This is the visible front cover of a cutting machine's bed, just under the table edge. Measure from the machine's centre line and from the cover's lower edge.

- Covers the full front, 2,300 mm wide and 165 mm high. A separate hood begins 1 mm above it.
- Its ends cover the front edges of the side covers, 1.5 mm sheet with outer faces at ±1,150 mm, and meet them in flush corners.
- The table's front bar must stay visible and free: it reaches ±868 mm and from 106.5 mm up, with the table sheet on top of it.
- Carries nothing but itself; operators' knees will touch it.
- Up to 1.5 mm of depth is free in front of the frame. Behind the cover, 80 mm is free between the side covers, from 2 mm above its lower edge up to the table bar.
- Our press brake folds 1,250 mm at most.
- 200 a year.

One flat sheet of DC01, 1.5 mm thick, fills the depth and matches the side covers, so the corner welds can be ground flush. A laser cuts it in one piece, with no seam across the front.

The cut-out for the table bar is 1,740 mm wide and starts 105 mm up. That leaves 2 mm at each end of the bar and 1.5 mm below it. It is open at the top, so the blank is a shallow U: a strip 105 mm high with an ear 280 mm wide at each end.

The strip is the weak place. It has no fold along its edges, because 2,300 mm is beyond the brake. Alone, its 1,740 mm would bow in by about 16 mm under a push of 200 N at the middle, even if its ends didn't give. That is too weak where knees touch it, so a steel tube of 40 x 40 x 1.5 mm, 2,290 mm long, is welded to its back at half the strip's height. The tube's second moment of area is (40^4 - 37^4) / 12 = 57,150 mm4. Held at its ends, the tube alone gives 200 x 2,290^3 / (48 x 210,000 x 57,150) = 4.2 mm under the same push.

Short stitch welds run along the top and bottom of the tube, with one right at each end, so that a push near the strip's edge can't tilt the sheet. Any marks they leave on the front are ground off with the corners. The tube stops 3.5 mm short of each side cover, so it goes in from the front with the cover, and the corner welds hold both. It takes 40 of the 80 mm behind the cover and stays 34 mm below the table bar. Powder coat goes on with the whole bed.

The part in FreeCAD (millimetres):

```python
"""Front band, drawn flat, with the tube on its back (z below 0). Heights (y) count from the floor: the cover's lower edge is at 520."""

import FreeCAD as App
import Part
from FreeCAD import Vector

HALF = 1150
SKIN = 1.5  # long panels are flat sheets, welded and ground flush, for a brake of 1250
OPENING = 870
BAND_Z = 520
SEAM_Z = 685
TABLE_Z = 680
TABLE_T = 3
RIB_TOP = TABLE_Z - TABLE_T
END_BAR_H = 50
KNEE_TUBE, KNEE_WALL = 40, 1.5  # stiffens the strip where knees push it
KNEE_HALF = HALF - SKIN - 3.5  # passes between the side covers
KNEE_Y = (BAND_Z + RIB_TOP - END_BAR_H - 2) / 2  # half the strip's height


def block(x0, x1, y0, y1, z0, z1):
    return Part.makeBox(x1 - x0, y1 - y0, z1 - z0, Vector(x0, y0, z0))


outline = block(-HALF, HALF, BAND_Z, SEAM_Z, 0, SKIN)
outline = outline.cut(block(-OPENING, OPENING, RIB_TOP - END_BAR_H - 2, SEAM_Z, 0, SKIN))

# the tube's rounded corners aren't drawn
half, wall = KNEE_TUBE / 2, KNEE_WALL
tube = block(-KNEE_HALF, KNEE_HALF, KNEE_Y - half, KNEE_Y + half, -KNEE_TUBE, 0)
tube = tube.cut(block(-KNEE_HALF, KNEE_HALF, KNEE_Y - half + wall, KNEE_Y + half - wall, wall - KNEE_TUBE, -wall))

cover = outline.fuse(tube).removeSplitter()

result = cover
Part.show(result)
```
